- Seals the skirt of a single-use 96-well plate to a flat plastic seat, under 51 to 101 kPa of vacuum. 1,000 a year.
- Datum: centre of the seat.
- Recess: 2 mm deep, outer wall 128.5 x 86.3 mm with R2 corners. Its inner wall will be cut to follow this part.
- Skirt: 127.76 x 85.48 mm outside, 1.5 mm thick, with two corners cut off by 8 mm. It can sit 0.6 mm off centre lengthways and 0.4 mm across.
- The plate stops when its rim is level with the seat. Its hard feet, 0.9 mm thick, run parallel to the skirt at 58 mm (ends) and 38.5 mm (sides) from the centre and must land on bare seat.
- A hand press of 40 N at most starts the seal.
- It must stay in place when the plate is lifted.
- Salt buffers, ethanol, dilute bleach.

A light press has to close a seam over 400 mm long, so I use soft closed-cell EPDM foam. At 3 mm thick it stands 1 mm above the recess and is squeezed by a third at the stop. The skirt bears on about 620 mm², so at 70 kPa that takes 43 N. The hand needs only part of it, and the vacuum does the rest.

The inner edge is 122 x 80 mm. With the plate fully off centre, the skirt's inner face still stands 0.8 mm outside that edge, and the feet still land on hard seat.

The inner corners are R10. With tight corners, the skirt's cut corners would cross bare seat and leak.

It is die-cut from self-adhesive sheet in one piece, as a joint would be a leak path. The frame is just over 3 mm wide, enough to handle without tearing.

The part in FreeCAD (millimetres):

```python
"""Plate gasket. The origin is 2 mm below the centre of the seat: z = 0 is the floor of the recess."""

import FreeCAD as App
import Part
from FreeCAD import Vector

NEST = (128.5, 86.3, 2)  # ANSI/SLAS microplate nest
SEAT_INNER = (122, 80, 10)  # the plate gasket and its groove reach from here to the nest's outline
GASKET_T = 3


def rounded_plate(length, width, radius):
    plate = Part.makeBox(length, width, GASKET_T, Vector(-length / 2, -width / 2, 0))
    # the upright edges are the only ones centred at mid-thickness
    corners = [e for e in plate.Edges if abs(e.CenterOfMass.z - GASKET_T / 2) < 1e-6]
    return plate.makeFillet(radius, corners)


def frame(outer, inner):
    return rounded_plate(*outer).cut(rounded_plate(*inner))


gasket = frame(NEST, SEAT_INNER)

result = gasket
Part.show(result)
```
